- Housing of a three-jaw air gripper: cylinder, jaw guides and mount. 2,000 a year.
- Datum: the axis, with Z from the rear face toward the jaws.
- Host: 52 mm spigot under 2 high; M5 screws on a 62 circle, three from behind, three from the front; two opposed 4 mm dowels on it, one 23° clockwise of a front screw, seen from the jaws.
- Piston: 50 mm bore, front stop at Z 40. Its 13.94 rod runs forward through an O-ring 14 × 2 to the 18 mm hub of a cam, whose three arms, 6.6 wide, reach R23.5 in the jaw slots.
- Cap: diameter 51.94, Z 4 to 8.2, sealed by an O-ring 49 × 1.5 at Z 5.2 to 7.2, held by a 52 mm retaining ring.
- Three radial jaws, 14 mm travel: wings 19.94 × 7.94 centred on Z 65, stem 12 wide down to Z 51.5, neck 10 wide above.
- Cover: 43 × 1, flush at Z 74.5, three M3 screws on a 34.5 circle.
- Two M5 fittings; magnetic switches in grooves 6.2 × 4 with 5 mm mouths.
- Loads: 0.6 MPa; 273 N per jaw, 42.5 above the wings' centre.

The switches need a non-magnetic wall and undercut grooves along the cylinder. An aluminium extrusion gives both, and 2,000 a year pays for its die. The profile is a 70 mm round with three lobes 32 wide, one per jaw. The lobes are turned away below Z 46.5, where there are no jaws to carry.

Each guide slot is 20 × 8 at the wings, for 0.06 mm of play. Stem and neck get 0.2 mm a side, so only the wings guide. Lips up to 5.5 mm thick above the wings take the finger's moment of 11.6 N·m. Hard anodising gives the bore and guides a wearing surface.

The wall from Z 40 to 51.3 separates air from cam and guides the rod. Switch grooves stop at R28.3, which leaves 0.8 mm to the retaining ring's groove. Port holes end flat, because a drill's point would come too near the cap's seat. Front screws sit in pockets 15 deep that open outward.

The part in FreeCAD (millimetres):

```python
"""Body."""

import math

import FreeCAD as App
import Part
from FreeCAD import Vector

BORE = 50
JAW_ANGLES = (60, 180, 300)
BOLT_ANGLES = (0, 120, 240)
ROOM = 0.2                       # gap at faces that only pass each other
LEAD = 0.5                       # lead-in chamfers
EDGE, BREAK = 0.3, 0.2           # broken edges
DRILL_POINT = 140
TAP_DRILL = {3: 2.5, 5: 4.2, 6: 5}
PITCH = {3: 0.5, 5: 0.8, 6: 1}
TAP_LEAD, CHIP_ROOM = 2, 1.5     # in pitches: a form E tap's tip runs past the full thread, and the drill past that tip
BODY_D, BODY_H, ROUND_H = 70, 74.5, 46.5
LOBE_R, LOBE_W, LOBE_BLEND, LOBE_EDGE = 51.5, 32, 10, 2
BEVEL_W, BEVEL_ANGLE = 4, 30
BEVEL_H = BEVEL_W * math.tan(math.radians(BEVEL_ANGLE))
SWITCH_OFFSET = 20               # degrees each side of a bolt hole
SWITCH_ANGLES = [a + side * SWITCH_OFFSET for a in BOLT_ANGLES[1:] for side in (-1, 1)]
SWITCH_FLOOR = 28.3              # keeps 0.8 of wall to the retaining ring's groove
SWITCH_W, SWITCH_H, SWITCH_MOUTH, SWITCH_LIP = 6.2, 4, 5, 1
MOUNT_R = 31
MOUNT_M, MOUNT_THREAD = 5, 10                                     # M5 x 0.8 in the rear face
BOLT_HOLE, POCKET_W, POCKET_DEPTH = 5.2, 9.5, 15
DOWEL_D, DOWEL_DEPTH, DOWEL_ANGLE, DOWEL_SLOT = 4, 4, -23, 6      # H9, for ISO 2338 pins 4 h8
PORTS = {"open": (20, 9), "close": (-20, 38)}                     # angle, z
PORT_M, PORT_FACE_D, PORT_FACE_DEPTH = 5, 10, 0.8
PORT_FACE_R = BODY_D / 2 - PORT_FACE_DEPTH
PORT_THREAD, PASSAGE_D = 4.5, 2                                   # full thread for ISO 16030 studs, 4 long at most
SEAT_D, RECESS_DEPTH = 52, 2                                      # H9 locating recess, and the cap's seat
RING_GROOVE_D = 55
RING_GROOVE_W = 2.2
SEAT_LEAD, SEAT_LEAD_L = 0.4, 0.7                                 # leads the cap gasket in, and on past that groove
SEAT_DEPTH, BORE_LEAD = 8.5, 2
WALL_Z, ROD_D, CHAMBER_D = 40, 14, 26
ROD_GROOVE_Z, ROD_GROOVE_D, ROD_GROOVE_W = 43, 17.3, 2.7          # for an O-ring 14 x 2
GUIDE_Z, WING_Z, WING_T = 51.3, 61, 8
STEM_W, WING_W, NECK_W = 12, 20, 10
PLATE_D = 43
PLATE_T = 1
PLATE_GAP = 0.3
PLATE_Z = BODY_H - PLATE_T
SCREW_CIRCLE = 34.5
SCREW_M = 3
SCREW_R = SCREW_CIRCLE / 2
SCREW_THREAD = 8
SCREW_MOUTH = 0.9                # chamfer in the body that clears the head's cone
ORIGIN, X_AXIS, Z_AXIS = Vector(0, 0, 0), Vector(1, 0, 0), Vector(0, 0, 1)


def polar(radius, angle, z=0):
    return Vector(radius * math.cos(math.radians(angle)), radius * math.sin(math.radians(angle)), z)


def point_length(d):
    """Length of a drill's point."""
    return d / 2 / math.tan(math.radians(DRILL_POINT / 2))


def revolved(points):
    """The solid that a closed outline of (radius, z) points sweeps about z."""
    outline = [Vector(r, 0, z) for r, z in points]
    return Part.Face(Part.makePolygon(outline + outline[:1])).revolve(ORIGIN, Z_AXIS, 360)


def arc(centre, start, end):
    """The shorter arc about centre from start to end."""
    middle = start + end - centre * 2
    return Part.Arc(start, centre + middle * ((start - centre).Length / middle.Length), end).toShape()


def slot(start, end, r, z):
    """Outline of a slot along x, with the centres of its round ends at start and end."""
    a, b, c, d = Vector(start, -r, z), Vector(end, -r, z), Vector(end, r, z), Vector(start, r, z)
    return Part.Wire([Part.makeLine(a, b), Part.Arc(b, Vector(end + r, 0, z), c).toShape(),
                      Part.makeLine(c, d), Part.Arc(d, Vector(start - r, 0, z), a).toShape()])


def tap_depth(m, thread):
    """How deep the tap's tip goes for this length of full thread."""
    return thread + TAP_LEAD * PITCH[m]


def drill_depth(m, thread):
    """How deep the tap drill's full diameter goes for this length of full thread."""
    return tap_depth(m, thread) + CHIP_ROOM * PITCH[m]


def tapped_hole(m, thread, mouth=EDGE, flat=False):
    """The room of a blind tapped hole that runs from z = 0 down, with its chamfer and the drill's point or a flat floor."""
    r, core, tapped, drilled = m / 2, TAP_DRILL[m] / 2, tap_depth(m, thread), drill_depth(m, thread)
    return revolved([(0, 0), (r + mouth, 0), (r, -mouth), (r, -tapped), (core, -tapped), (core, -drilled),
                     (0, -drilled - (0 if flat else point_length(2 * core)))])


def switch_groove():
    """The undercut groove for an auto switch, along +x."""
    step, lip = SWITCH_FLOOR + SWITCH_H, BODY_D / 2 - 0.1
    inner, mouth = SWITCH_W / 2, SWITCH_MOUTH / 2
    wide = mouth + SWITCH_LIP
    side = [(SWITCH_FLOOR, inner), (step, inner), (step, mouth), (lip - SWITCH_LIP, mouth)]
    inside = [Vector(x, -y, 0) for x, y in reversed(side)] + [Vector(x, y, 0) for x, y in side]
    outside = [Vector(lip, wide, 0), Vector(lip + 1, wide, 0), Vector(lip + 1, -wide, 0), Vector(lip, -wide, 0)]
    edges = Part.makePolygon(inside).Edges
    edges.append(arc(Vector(lip - SWITCH_LIP, wide, 0), inside[-1], outside[0]))
    edges += Part.makePolygon(outside).Edges
    edges.append(arc(Vector(lip - SWITCH_LIP, -wide, 0), outside[-1], inside[0]))
    return Part.Face(Part.Wire(edges))


def body_section():
    """The extruded profile: a round with three lobes and four switch grooves."""
    half, body_r = LOBE_W / 2, BODY_D / 2
    blend_r, edge_r = body_r + LOBE_BLEND, LOBE_R - LOBE_EDGE     # where the fillets have their centres
    blend_angle = math.degrees(math.asin((half + LOBE_BLEND) / blend_r))
    edge_angle = math.degrees(math.asin((half - LOBE_EDGE) / edge_r))
    blend_x, edge_x = polar(blend_r, blend_angle).x, polar(edge_r, edge_angle).x
    # one lobe along +x, and the round from there to the next lobe
    lobe = [
        arc(polar(blend_r, -blend_angle), polar(body_r, -blend_angle), Vector(blend_x, -half, 0)),
        Part.makeLine(Vector(blend_x, -half, 0), Vector(edge_x, -half, 0)),
        arc(polar(edge_r, -edge_angle), Vector(edge_x, -half, 0), polar(LOBE_R, -edge_angle)),
        arc(ORIGIN, polar(LOBE_R, -edge_angle), polar(LOBE_R, edge_angle)),
        arc(polar(edge_r, edge_angle), polar(LOBE_R, edge_angle), Vector(edge_x, half, 0)),
        Part.makeLine(Vector(edge_x, half, 0), Vector(blend_x, half, 0)),
        arc(polar(blend_r, blend_angle), Vector(blend_x, half, 0), polar(body_r, blend_angle)),
        arc(ORIGIN, polar(body_r, blend_angle), polar(body_r, 120 - blend_angle)),
    ]
    section = Part.Face(Part.Wire([e.rotated(ORIGIN, Z_AXIS, a) for a in JAW_ANGLES for e in lobe]))
    groove = switch_groove()
    for a in SWITCH_ANGLES:
        section = section.cut(groove.rotated(ORIGIN, Z_AXIS, a))
    return section.Faces[0]


def guide_section():
    """The cross-shaped slot for a jaw, seen along it. The wings guide; stem and neck run free."""
    stem, wing, neck = STEM_W / 2 + ROOM, WING_W / 2, NECK_W / 2 + ROOM
    side = [(stem, GUIDE_Z), (stem, WING_Z), (wing, WING_Z), (wing, WING_Z + WING_T), (neck, WING_Z + WING_T),
            (neck, BODY_H)]
    outline = [Vector(0, y, z) for y, z in side] + [Vector(0, -y, z) for y, z in reversed(side)]
    return Part.Face(Part.makePolygon(outline + outline[:1]))


seat, bore, rod, recess = SEAT_D / 2, BORE / 2, ROD_D / 2, PLATE_D / 2 + PLATE_GAP
past_ring = RECESS_DEPTH + RING_GROOVE_W
mount_hole = tapped_hole(MOUNT_M, MOUNT_THREAD)
screw_hole = tapped_hole(SCREW_M, SCREW_THREAD, SCREW_MOUTH)
port_hole = tapped_hole(PORT_M, PORT_THREAD, flat=True)      # a drill's point would come too near the cap's seat

body = body_section().extrude(Vector(0, 0, BODY_H))

# the turned outside: round section and the bevel on the lobes
body = body.cut(revolved([(BODY_D / 2 - LEAD, 0), (BODY_D / 2, LEAD), (BODY_D / 2, ROUND_H), (LOBE_R + 1, ROUND_H),
                          (LOBE_R + 1, 0)]))
body = body.cut(revolved([(LOBE_R - BEVEL_W, BODY_H), (LOBE_R + BEVEL_W, BODY_H - 2 * BEVEL_H),
                          (LOBE_R + BEVEL_W, BODY_H)]))

# cap seat, cylinder, rod hole, cam chamber and plate recess
body = body.cut(revolved([
    (0, 0), (seat + SEAT_LEAD, 0), (seat, SEAT_LEAD), (seat, past_ring), (seat + SEAT_LEAD, past_ring),
    (seat, past_ring + SEAT_LEAD_L), (seat, SEAT_DEPTH), (bore + LEAD, SEAT_DEPTH),
    (bore, SEAT_DEPTH + BORE_LEAD), (bore, WALL_Z), (rod + LEAD, WALL_Z), (rod, WALL_Z + LEAD),
    (rod, GUIDE_Z - LEAD), (rod + LEAD, GUIDE_Z), (CHAMBER_D / 2, GUIDE_Z), (CHAMBER_D / 2, PLATE_Z),
    (recess, PLATE_Z), (recess, BODY_H), (0, BODY_H)]))
for z, d, width in ((RECESS_DEPTH, RING_GROOVE_D, RING_GROOVE_W), (ROD_GROOVE_Z, ROD_GROOVE_D, ROD_GROOVE_W)):
    body = body.cut(Part.makeCylinder(d / 2, width, Vector(0, 0, z)))

# jaw guides
guide = guide_section().extrude(Vector(LOBE_R + 1, 0, 0))
for angle in JAW_ANGLES:
    body = body.cut(guide.rotated(ORIGIN, Z_AXIS, angle))

# through holes, with open pockets for the bolt heads
pocket = Part.Face(slot(MOUNT_R, MOUNT_R + POCKET_W, POCKET_W / 2, BODY_H)).extrude(Vector(0, 0, -POCKET_DEPTH))
pocket_edge = Part.makeLoft([slot(MOUNT_R, MOUNT_R + POCKET_W, POCKET_W / 2, BODY_H - BREAK),
                             slot(MOUNT_R, MOUNT_R + POCKET_W, POCKET_W / 2 + BREAK, BODY_H)], True, True)
for angle in BOLT_ANGLES:
    body = body.cut(pocket.rotated(ORIGIN, Z_AXIS, angle))
    body = body.cut(pocket_edge.rotated(ORIGIN, Z_AXIS, angle))
    body = body.cut(Part.makeCylinder(BOLT_HOLE / 2, BODY_H, polar(MOUNT_R, angle)))
    body = body.cut(Part.makeCone(BOLT_HOLE / 2 + BREAK, BOLT_HOLE / 2, BREAK, polar(MOUNT_R, angle)))

# rear face: dowel hole, dowel slot and tapped holes
half_slot = (DOWEL_SLOT - DOWEL_D) / 2
dowel_slot = Part.Face(slot(-MOUNT_R - half_slot, -MOUNT_R + half_slot, DOWEL_D / 2, 0)).extrude(
    Vector(0, 0, DOWEL_DEPTH))
body = body.cut(Part.makeCylinder(DOWEL_D / 2, DOWEL_DEPTH, polar(MOUNT_R, DOWEL_ANGLE)))
body = body.cut(dowel_slot.rotated(ORIGIN, Z_AXIS, DOWEL_ANGLE))
body = body.cut(Part.makeCone(DOWEL_D / 2 + EDGE, DOWEL_D / 2, EDGE, polar(MOUNT_R, DOWEL_ANGLE)))
for angle in JAW_ANGLES:
    body = body.cut(mount_hole.rotated(ORIGIN, X_AXIS, 180).translated(polar(MOUNT_R, angle)))

# plate screws
for angle in BOLT_ANGLES:
    body = body.cut(screw_hole.translated(polar(SCREW_R, angle, PLATE_Z)))

# air ports
for angle, z in PORTS.values():
    face, outward = polar(PORT_FACE_R, angle, z), polar(1, angle)
    place = App.Placement(face, App.Rotation(Z_AXIS, outward))
    body = body.cut(Part.makeCylinder(PORT_FACE_D / 2, PORT_FACE_DEPTH + 1, face, outward))
    body = body.cut(port_hole.transformed(place.toMatrix()))
    body = body.cut(Part.makeCylinder(PASSAGE_D / 2, PORT_FACE_R - bore + 1, face, outward * -1))

result = body.removeSplitter()
Part.show(result)
```
